- Holds the 31 contact pins of a plug-in circuit card and passes the plugging force to the card.
- Datum: the middle of the card's short edge, on its top face; x runs inward, y along the edge.
- Pins: 1.0 mm round, pressed in along x, every 2.5 mm from y = −37.5 to +37.5. They alternate between heights of 1.4 mm (both end pins) and 5.4 mm.
- The mating face is at x = −1. Behind the body, the lower pins bend down to the card at x = 6.5.
- Two 2.5 mm rivets at x = 3.5, y = ±42.5 fix it down, each under a 6 mm washer. The washers need flat seats 3.8 mm above the card.
- Force: 90 N along x, either way.
- It must insulate at 12 V, in air of 10 to 40 °C.
- Room: 95 mm along y, 13 mm high.
- 200 a year, to a standard pattern that connector makers stock.

Two jobs give two shapes: a tall bar for the pins, and a low ear at each end for the rivets. Polycarbonate insulates and is tough enough for pressed-in pins. The body is injection moulded and bought with its pins, since 200 a year would not pay for a mould.

The bar is 78.5 mm long, which leaves 1.25 mm of wall beyond the end pins. It cannot grow much, because the washers reach in to y = 39.5 and the bar ends at 39.25. It is 6 mm deep, so it ends at x = 5 and the lower pins have 1.5 mm in which to turn down. Its height of 8.4 mm leaves 2.5 mm over the upper pins.

The ears are 3.8 mm high and 8 mm deep, with 2.8 mm holes for easy entry of the rivets. When pulled, each takes 45 N along x and 43 N of tipping, 3.25 mm from the bar. Its 6 x 3.8 mm joint then sees 146 / 22.8 + 140 / 14.4 = 16 MPa, a quarter of the plastic's yield.

The part in OpenSCAD (millimetres):

```openscad
// Plug body.

$fn = 96;

PINS = 31;
PIN_STEP = 2.5;
PIN_D = 1.0;
LOWER_Z = 1.4;
UPPER_Z = 5.4;
PLUG_FACE = -1;
PLUG_L = 91;
PLUG_EDGE = 0.3;
BAR_L = 78.5;
BAR_W = 6;
BAR_H = 8.4;
EAR_W = 8;
EAR_H = 3.8;
FIX_X = 3.5;
FIX_SPAN = 85;
FIX_HOLE = 2.8;
PIN_Y = [for (n = [0 : PINS - 1]) (n - floor(PINS / 2)) * PIN_STEP];
eps = 0.01;

// Upright section of the bar, w wide, with its two top corners rounded
module bar_section(w) {
    hull() {
        translate([-w / 2, 0])
            square([w, BAR_H - PLUG_EDGE]);
        for (side = [-1, 1])
            translate([side * (w / 2 - PLUG_EDGE), BAR_H - PLUG_EDGE])
                circle(r = PLUG_EDGE);
    }
}

// The top edges are rounded all round and meet in mitres; the bar's uprights stay sharp
module bar() {
    translate([PLUG_FACE + BAR_W / 2, 0, 0])
        intersection() {
            rotate([90, 0, 0])
                linear_extrude(height = BAR_L + 2 * eps, center = true)
                    bar_section(BAR_W);
            rotate([90, 0, 90])
                linear_extrude(height = BAR_W + 2 * eps, center = true)
                    bar_section(BAR_L);
        }
}

// Both ears, joined by a strip that lies within the bar
module ears() {
    linear_extrude(height = EAR_H)
        difference() {
            translate([PLUG_FACE, -PLUG_L / 2])
                offset(r = PLUG_EDGE)
                    offset(delta = -PLUG_EDGE)
                        square([EAR_W, PLUG_L]);
            translate([PLUG_FACE + BAR_W, -BAR_L / 2])
                square([EAR_W, BAR_L]);
        }
}

difference() {
    union() {
        bar();
        ears();
    }

    // Fixing holes
    for (side = [-1, 1])
        translate([FIX_X, side * FIX_SPAN / 2, -eps])
            cylinder(d = FIX_HOLE, h = EAR_H + 2 * eps);

    // Pin holes, alternating between the two rows
    for (n = [0 : PINS - 1])
        translate([PLUG_FACE - eps, PIN_Y[n], n % 2 == 1 ? UPPER_Z : LOWER_Z])
            rotate([90, 0, 90])
                cylinder(d = PIN_D, h = BAR_W + 2 * eps);
}
```
